A top plate is needed for one side bay of a cargo drone, 40 a year; two battery packs are lifted out through it, and it carries their hatch, two covers and an antenna, under 1 kg together. From the aircraft's middle, x outward and y lengthwise, frame and panels span x 264 to 480.5 and y ±490.5 mm. The frame has M3 threads at x 278 and 462, y 0 and ±205; M4 threads at (285, ±442.5), (414, ±472) and (462, ±424); and 15 mm access bores at (462, ±472). The pack well is 125 × 359 mm about (372.5, 0). M3 screws from above hold the hinge at (372 ± 12, −202), the catch at (372 ± 9, 209) and the 150 × 178 mm covers at (372 ± 45, ±319 ± 82.5). The antenna's 6.35 mm stud stands at (424, −436).

The plate is flat and full of openings, so I cut it by laser from 1.5 mm 5052-H32 sheet and paint it.

The battery opening is 129 × 359 mm, 2 mm wider than the well on each side, so that the deck's edge doesn't catch a pack. It leaves strips of about 44 mm along both sides. The two access openings are 124 × 152 mm, which gives each cover a 13 mm ledge for its screws.

Frame holes are 3.6 mm for M3 and 4.8 mm for M4, to take up scatter over nearly a metre of frame. Hinge, catch and covers screw into twelve clinch nuts, so nobody has to hold a nut underneath. Their 4.2 mm holes are drilled in a jig after the laser. The antenna hole is 6.5 mm.

The model, in CadQuery:

```python
"""Left deck."""

import cadquery as cq

POST_X, POST_Y = 462, 472            # middles of the corner posts
SQUARE = 35
INNER_X, INNER_W = 285, 40           # the rail along the cargo well: its middle and width
OUT_X, OUT_Y = POST_X + SQUARE / 2, POST_Y + SQUARE / 2
TOP_HOLE = 15
CAP_SCREW_AT = 48
RAIL_SCREW_IN = 12
TOP_INNER_Y = POST_Y - SQUARE / 2
CLINCH = (4.2, 0.9, 6.3, 1.5)
WIDE = {3: 3.6, 4: 4.8, 6: 7}        # ISO 273 coarse, in the panels that span the frame
SKIN = 1
PLATE = 1.5
WELL_X = INNER_X - INNER_W / 2 - SKIN
BAY_X = 372                          # middle of a side bay
DECK_SCREWS_Y = (-205, 0, 205)
DECK_INNER_X = 278
COVER_W = 150
COVER_L = 178
COVER_Y = 319
COVER_LAP = 13
COVER_SCREWS = [(x, y) for x in (-45, 45) for y in (-82.5, 82.5)]
OPENING_X = (308, 437)
OPENING_L = 359
HINGE_Y = -188
LEAF_SCREW = (12, 14)
CATCH_Y = 209
CATCH_SCREW = 9
GNSS_LEFT = (-424, 436)
ANTENNA_HOLE = 6.5
BOTH = (-1, 1)

DECK_M3 = [(x, y) for x in (DECK_INNER_X, POST_X) for y in DECK_SCREWS_Y]
DECK_M4 = [(INNER_X, s * (TOP_INNER_Y - RAIL_SCREW_IN)) for s in BOTH]
CAP_SCREWS = [(-CAP_SCREW_AT, 0), (0, -CAP_SCREW_AT)]
DECK_LEAF = [(BAY_X + s * LEAF_SCREW[0], HINGE_Y - LEAF_SCREW[1]) for s in BOTH]
DECK_CATCH = [(BAY_X + s * CATCH_SCREW, CATCH_Y) for s in BOTH]
DECK_NUTS = [*((BAY_X + x, s * COVER_Y + y) for s in BOTH for x, y in COVER_SCREWS), *DECK_LEAF, *DECK_CATCH]
antenna = (-GNSS_LEFT[0], -GNSS_LEFT[1])

opening = (
    cq.Workplane("XY")
    .center(sum(OPENING_X) / 2, 0)
    .rect(OPENING_X[1] - OPENING_X[0], OPENING_L)
    .extrude(PLATE)
    .edges("|Z")
    .fillet(3)
)
cover_openings = (
    cq.Workplane("XY")
    .pushPoints([(BAY_X, s * COVER_Y) for s in BOTH])
    .rect(COVER_W - 2 * COVER_LAP, COVER_L - 2 * COVER_LAP)
    .extrude(PLATE)
    .edges("|Z")
    .fillet(10)
)

result = (
    cq.Workplane("XY")
    .center((WELL_X + OUT_X + SKIN) / 2, 0)
    .rect(OUT_X + SKIN - WELL_X, 2 * (OUT_Y + SKIN))
    .extrude(PLATE)
    .cut(opening)
    .cut(cover_openings)
    .faces(">Z")
    .workplane(origin=(0, 0, PLATE))
    .pushPoints([(POST_X, s * POST_Y) for s in BOTH])
    .hole(TOP_HOLE)
    .pushPoints([antenna])
    .hole(ANTENNA_HOLE)
    .pushPoints([*DECK_M4, *((POST_X + x, s * (POST_Y + y)) for s in BOTH for x, y in CAP_SCREWS)])
    .hole(WIDE[4])
    .pushPoints(DECK_M3)
    .hole(WIDE[3])
    .pushPoints(DECK_NUTS)           # for self-clinching nuts under a plate
    .hole(CLINCH[0])
)
```
